We need a seat for the damper and the rubber stop that end a circuit breaker's opening stroke. A lever on the main shaft strikes both from above. The seat is carried by the outer face of a 10 mm steel mechanism plate, which can be tapped.

Take the damper's vertical axis as datum, 20 mm out from the plate. The damper is an M20 × 1.5 threaded body, 79 long, whose height must be adjustable. The stop is Ø30 with an M8 stud 20 long. Its axis lies 31.75 mm in front of the damper's, also 20 mm from the plate, and it stands on a level face 46 mm below the shaft's axis. The case's rear wall is 24.9 mm behind the datum.

The two dampers of a breaker share an estimated 47 J over 11 mm: 47 / (2 × 0.011) = 2.1 kN each on average. Dry, indoors. Quantity: 800 a year.

Both axes stand 20 mm from the plate, so 40 mm flat bar puts them in its middle. The block is a 78 mm length of bright 40 × 25 bar in S235, drilled, tapped and zinc plated. Only its ends are sawn; the drawn faces serve as seats.

The 25 mm height takes the whole of the stop's stud and gives the damper a long thread, in which it is screwed up or down.

Two M10 screws pass across the block into the plate, 12.5 mm below the top. The damper's force tries to tip the block off the plate, and pulls on them with 2140 × 20 / 12.5 = 3.4 kN together. One Ø11 hole runs between the two threads, with 4 mm of steel to the M20 and 2.7 to the M8. The other lies beyond the stop.

Behind the damper the block ends at 16 mm. That leaves 6 mm of wall at the thread and 8.9 mm to the case.

CAD program (OpenSCAD, mm):

```openscad
// Damper block. Screwed to a mechanism plate under a rocker's tail, so that the opening blow stays within the mechanism's frame.

$fn = 96;

gap = 20;
wipe = 5;
crank_r = 100;
damper_arm = 112;
stop_arm = 80;
half_swing = asin((gap + wipe) / 2 / crank_r);
damper_block = [78, 40, 25];
damper_screws = [[19.5, -12.5], [51, -12.5]];  // x, z

stop_x = (damper_arm - stop_arm) * cos(half_swing);  // from the damper's axis
eps = 0.1;

module bore(d, x) {
    translate([x, 0, -damper_block[2] - eps])
        cylinder(d = d, h = damper_block[2] + 2 * eps);
}

difference() {
    translate([-16, -damper_block[1] / 2, -damper_block[2]])
        cube(damper_block);

    bore(20, 0);  // M20 x 1.5
    bore(8, stop_x);  // M8

    for (at = damper_screws)
        translate([at[0], 0, at[1]])
            rotate([90, 0, 0])
                cylinder(d = 11, h = damper_block[1] + 2 * eps, center = true);
}
```
